This plate closes the rear opening (296 x 128 mm) of a welding robot's base and carries its sockets and electronics. The datum is its middle, seen from inside, x right, y up.

- Base: M5 threads at x −140, 0, 140 and y ±77; a seal reaches out to 311 x 141. The face is 350 x 185.
- Power socket at (70, −35): body 62 x 34, M4 screws at ±41.5, ±16, put in from outside.
- M16 sockets at (−120, 40) and (128, −20); M12 air fitting at (128, −48).
- Board posts, M3: x −137, −72, −7 with y −55, 15; x 27, 82, 137 with y 18, 54.
- Earth block, M3: (58, 1), (118, 1).
- Seven finger holes, 12 mm, at y 40, x 37 to 127.
- M6 screws from inside: battery clip (−45, 54), earth (22, −2).

Plugs are pulled hard. 1,000 a year.

Everything here is flat, so it is one laser-cut sheet, 330 x 168 mm. That covers the seal and leaves 7 mm of edge beyond the screw centres, inside the base's face.

The sheet is 3 mm mild steel, zinc-plated: stiff enough to press a seal between screws up to 154 mm apart and to take the pull of a plug, and a good earth.

Threads follow the thickness. M3 has six turns in 3 mm, so the fourteen holes for posts and earth block are tapped straight into the sheet. M4 would have four turns and M6 only three, so those six places get sharp holes of 5.4 and 8.7 mm for pressed-in nuts.

The power socket's opening is 64 x 36 mm, 1 mm clear of its body all round. The round sockets have 0.2 mm of room. The M5 holes are 5.5 mm wide, enough to meet the threads of a machined casting.

The part in CadQuery (millimetres):

```python
"""Connector plate."""

import cadquery as cq


def corners(x, y, centre=(0, 0)):
    return [(centre[0] + i * x, centre[1] + j * y) for i, j in ((1, 1), (-1, 1), (-1, -1), (1, -1))]


CLEAR = {2.5: 2.9, 3: 3.4, 4: 4.5, 5: 5.5, 6: 6.6, 8: 9, 10: 11, 16: 18}
CLINCH = {4: (5.4, 7.9, 2), 6: (8.7, 11, 4)}  # self-clinching nuts: hole, body, height
PANEL = (330, 168, 3)
PANEL_SCREWS = [(x, y) for x in (-140, 0, 140) for y in (-77, 77)]
POWER_SOCKET, SIGNAL_SOCKET, USER_SOCKET, AIR_INLET, BATTERY_AT, EARTH_AT = (70, -35), (-120, 40), (128, -20), (128, -48), (-45, 33), (22, -2)
SOCKET_HOLES = (41.5, 16)  # heavy-duty housing, size 10 B
SOCKET_SCREWS = corners(*SOCKET_HOLES, centre=POWER_SOCKET)
EARTH_BLOCK_AT = (88, 1)
EARTH_BLOCK_HOLES = [(-30, 0), (30, 0)]
MEASURING_BOARD, MEASURING_AT = (140, 80), (-72, -20)
BRAKE_BOARD, BRAKE_AT = (120, 46), (82, 36)
BOARD_EDGE = 5
BUTTON_Y = 4
BUTTON_HOLE = 12
BUTTONS = [(15 * k - 45, BUTTON_Y) for k in range(7)]  # the enabling button, then axes 1 to 6
CLIP_REACH = 21


def board_holes(size, at=(0, 0)):
    return [(at[0] + i * (size[0] / 2 - BOARD_EDGE), at[1] + j * (size[1] / 2 - BOARD_EDGE)) for i in (-1, 0, 1) for j in (-1, 1)]


BOARD_POSTS = board_holes(MEASURING_BOARD, MEASURING_AT) + board_holes(BRAKE_BOARD, BRAKE_AT)
EARTH_BLOCK_SCREWS = [(EARTH_BLOCK_AT[0] + x, EARTH_BLOCK_AT[1] + y) for x, y in EARTH_BLOCK_HOLES]

t = PANEL[2]
socket_opening = (
    cq.Workplane("XY", origin=(*POWER_SOCKET, 0))
    .box(64, 36, t, centered=(True, True, False))
    .edges("|Z").fillet(2)
)
plate = (
    cq.Workplane("XY")
    .box(*PANEL, centered=(True, True, False))
    .edges("|Z").fillet(8)
    .cut(socket_opening)
)

result = (
    plate.faces(">Z").workplane(origin=(0, 0, t))
    .pushPoints(SOCKET_SCREWS).hole(CLINCH[4][0])
    .pushPoints(PANEL_SCREWS).hole(CLEAR[5])
    .pushPoints([SIGNAL_SOCKET, USER_SOCKET]).hole(16.2)
    .pushPoints([AIR_INLET]).hole(12.2)
    .pushPoints(BOARD_POSTS + EARTH_BLOCK_SCREWS).hole(3)
    .pushPoints([(BRAKE_AT[0] + x, BRAKE_AT[1] + y) for x, y in BUTTONS]).hole(BUTTON_HOLE)
    .pushPoints([(BATTERY_AT[0], BATTERY_AT[1] + CLIP_REACH), EARTH_AT]).hole(CLINCH[6][0])
)
```
